- Threaded seat for a round screw-on cover over a service opening in the side of a stirrer's arm.
- Datum: the arm's side face and the opening's centre. The opening is 80 mm across and must stay clear.
- The arm has four M6 threads on a 96 mm circle, at 45° to its length.
- The cover is of 304 and has an internal thread M112 x 1.5 over its first 9.85 mm and is 14 mm deep inside. It must come down on the arm's face.
- Load: a hand-tightened cover, and knocks from trolleys.
- Steam, fat and detergent.
- 240 a year.

Cover and arm settle the thread and the screw circle; height and bore remain to be chosen.

The ring is 6 mm high. That gives nearly three full turns of thread between its lead-ins, enough for a hand-tight cover, and stays short of the cover's 9.85 mm, so the cover seats on the arm and not on the ring. Button heads of 3.3 mm bring the stack to 9.3 mm, inside the cover's 14.

The bore equals the opening, 80 mm. The M6 heads, 10.5 mm wide, then stand between 85.5 and 106.5 mm and touch neither the bore's edge nor the thread's root.

304 resists the washing. But the cover is of 304 too, and dry threads of that pair can gall and seize: the thread gets food-grade grease before the cover first goes on, and again whenever it has been washed clean. Hollow bar saves boring out the middle: the ring is turned and threaded on the bar, parted off, faced, and drilled with four 6.6 mm holes.

The part in FreeCAD (millimetres):

```python
"""Service ring."""

from math import cos, radians, sin

import FreeCAD as App
import Part
from FreeCAD import Vector

EDGE, LEAD = -0.5, -1  # chamfers: a broken edge, a lead-in
CLEAR = {3: 3.2, 4: 4.5, 5: 5.5, 6: 6.6, 8: 9, 10: 11, 12: 13, 16: 17.5}
HUB_T = 6
SERVICE_D = 80
SERVICE_PCD = 96
CAP_THREAD = 112


def section(profile):
    """The half section of a turned piece, from corners (diameter, z, size); a size below zero chamfers the corner."""
    corners = [Vector(d / 2, 0, z) for d, z, size in profile]
    points = []
    for k, p in enumerate(corners):
        size = profile[k][2]
        a = (corners[k - 1] - p).normalize()
        b = (corners[(k + 1) % len(corners)] - p).normalize()
        points += [p - a * size, p - b * size]
    return Part.Face(Part.makePolygon(points + points[:1]))


SERVICE_RING = [(SERVICE_D, 0, EDGE), (CAP_THREAD, 0, LEAD), (CAP_THREAD, HUB_T, LEAD), (SERVICE_D, HUB_T, EDGE)]

ring = section(SERVICE_RING).revolve(Vector(0, 0, 0), Vector(0, 0, 1), 360)
for angle in (45, 135, 225, 315):
    x = SERVICE_PCD / 2 * cos(radians(angle))
    y = SERVICE_PCD / 2 * sin(radians(angle))
    ring = ring.cut(Part.makeCylinder(CLEAR[6] / 2, HUB_T + 2, Vector(x, y, -1)))

result = ring
Part.show(result)
```
